Under a mower's deck, a belt runs from the crankshaft back to an alternator. Two of these pieces, one on each side, shut the belt off from flying grass and stiffen the 3.4 mm steel deck under a shaking engine.

Datum: the crankshaft's axis and the deck's underside.

- Pulleys reach 29.6 mm below the deck.
- Heads of the engine's and alternator's bolts, 18 mm across, sit 72 mm from the centre line.
- The deck's rear wall stands 321.6 mm behind the crankshaft, with a rounded inside corner.
- Removable covers close the space from below. Their upper face is 32.6 mm down. On each side they take four M6 bolts, 108 mm from the centre line, at 30 and 250 mm ahead of and behind the crankshaft.
- The bolts are undone from below, with no access to a nut.
- Bolt ends on the turning cutter come within 44 mm of the deck.

An angle answers both needs: its upright closes the belt's side and stiffens the deck, and its foot carries the covers. I laser-cut it from 3.42 mm S235, fold it once and weld it under the deck.

The upright stands 90 mm from the centre line, 9 mm clear of the bolt heads' flanges. It is 32.6 mm high, so the covers pass 3 mm below the pulleys and stay above the cutter's bolts. The foot turns outward to 120 mm, which leaves the belt's space free and puts the cover bolts where a spanner reaches them.

Four 8.7 mm holes take M6 clinch nuts, so nobody has to hold a nut inside. The piece is 643 mm long and symmetrical about the crankshaft. Turned end for end, it fits the other side. Chamfered upper corners clear the bend at the rear wall.

CAD program (CadQuery, mm):

```python
"""Tunnel rib. An angle that runs forward under the deck from its rear wall.

The right-hand piece, with y forward and the crankshaft's axis on z. Heights count from the ground: the deck's underside lies at z = 206.58.
"""

import cadquery as cq

FRAME_T = 3.42
CLINCH = {4: (5.4, 7.9, 2), 5: (6.4, 8.7, 2), 6: (8.7, 11, 4)}  # clinch nuts: shank, body, height
DECK_Z = 210
DECK_REAR = -325
LIP_H = 36
UNDER_DECK = DECK_Z - FRAME_T
TUNNEL_HALF, TUNNEL_OUT, TUNNEL_Z = 90, 120, DECK_Z - LIP_H  # two ribs under the deck stiffen it, and wall in the belt
GUARD_BOLT_X = TUNNEL_OUT - 12
GUARD_BOLT_Y = (30, 250)

GUARD_BOLTS = [(GUARD_BOLT_X, end * y) for end in (-1, 1) for y in GUARD_BOLT_Y]

rib = (
    cq.Workplane("XZ")
    .polyline([
        (TUNNEL_HALF, UNDER_DECK),
        (TUNNEL_HALF, TUNNEL_Z),
        (TUNNEL_OUT, TUNNEL_Z),
        (TUNNEL_OUT, TUNNEL_Z + FRAME_T),
        (TUNNEL_HALF + FRAME_T, TUNNEL_Z + FRAME_T),
        (TUNNEL_HALF + FRAME_T, UNDER_DECK),
    ])
    .close()
    .extrude(-DECK_REAR - FRAME_T, both=True)
)

# the bend, outside and inside
rib = rib.edges(cq.selectors.NearestToPointSelector((TUNNEL_HALF, 0, TUNNEL_Z))).fillet(2 * FRAME_T)
rib = rib.edges(
    cq.selectors.NearestToPointSelector((TUNNEL_HALF + FRAME_T, 0, TUNNEL_Z + FRAME_T))
).fillet(FRAME_T)

# the upright's top corners
rib = rib.edges("|X and >Z").chamfer(FRAME_T + 1)

# holes for the guard's clinch nuts
rib = rib.cut(
    cq.Workplane("XY", origin=(0, 0, TUNNEL_Z))
    .pushPoints(GUARD_BOLTS)
    .circle(CLINCH[6][0] / 2)
    .extrude(FRAME_T)
)

result = rib
```
